Two exhausts on opposite sides of a reactor chamber meet in one tee. This pipe links one of them to the tee, in a level plane. The datum is the chamber's axis, with x toward the tee.
- Start: x 54, y 278 mm, running along x, in a collar of 40 mm bore
- End: x 245, y 21 mm, running toward y = 0, in a socket of 40 mm bore
- The second exhaust mirrors the first across y = 0, and both must draw alike
- Passages before and after: 36 mm bore
- Everything stays inside a round opening of 335 mm radius about the datum
- Vacuum inside; hydrogen, ammonia and chlorine
- 80 a year

One bend joins the two ends, and the round opening sets its radius. At 160 mm the bend's centre lies at x 85, y 118, which is 145 mm from the axis. The pipe's outside then reaches 145 + 160 + 20 = 325 mm, 10 mm inside the opening. A tighter bend of 120 mm would reach 342 mm and hit the edge.

The pipe is 316L tube of 40 × 2 mm. It fits collar and socket as it is, and keeps the 36 mm bore throughout. Air pressure loads its wall with only 0.1 × 20 / 2 = 1 MPa. Straight ends of 31 and 97 mm lead into the welds.

Since the bend lies in one plane, the same pipe turned over serves the other side. Both paths are then equally long, about 31 + 251 + 97 = 379 mm, and resist the gas equally.

CAD program (FreeCAD, mm):

```python
"""Exhaust pipe. The two are equally long, so that both exhausts draw alike."""

import math

import FreeCAD as App
import Part
from FreeCAD import Vector

EXHAUST_R = 278
KF40 = (55, 41.2, 40, 36)
PIPE_BEND = 160
PIPE_BLOCK = 48
TEE_R = 245
PIPE_BELLOWS = (47, 36, 30)
SOCKET_DEPTH = 3


def exhaust_pipe_way():
    return [
        Vector(PIPE_BLOCK / 2 + PIPE_BELLOWS[2], EXHAUST_R, 0),
        Vector(TEE_R, EXHAUST_R, 0),
        Vector(TEE_R, PIPE_BLOCK / 2 - SOCKET_DEPTH, 0),
    ]


def ring(centre, direction, d, bore):
    wires = [Part.Wire(Part.makeCircle(r, centre, direction)) for r in (d / 2, bore / 2)]
    return Part.Face(wires, "Part::FaceMakerBullseye")


def bent_tube(corners, d, bore, radius):
    start, corner, end = corners
    way_in = (corner - start).normalize()
    way_out = (end - corner).normalize()
    angle = way_in.getAngle(way_out)
    setback = radius * math.tan(angle / 2)
    bend_start = corner - way_in * setback
    bend_end = corner + way_out * setback
    axis = way_in.cross(way_out).normalize()
    centre = bend_start + axis.cross(way_in) * radius

    first = ring(start, way_in, d, bore).extrude(bend_start - start)
    bend = ring(bend_start, way_in, d, bore).revolve(centre, axis, math.degrees(angle))
    last = ring(bend_end, way_out, d, bore).extrude(end - bend_end)
    return first.multiFuse([bend, last]).removeSplitter()


result = bent_tube(exhaust_pipe_way(), *KF40[2:], PIPE_BEND)
Part.show(result)
```
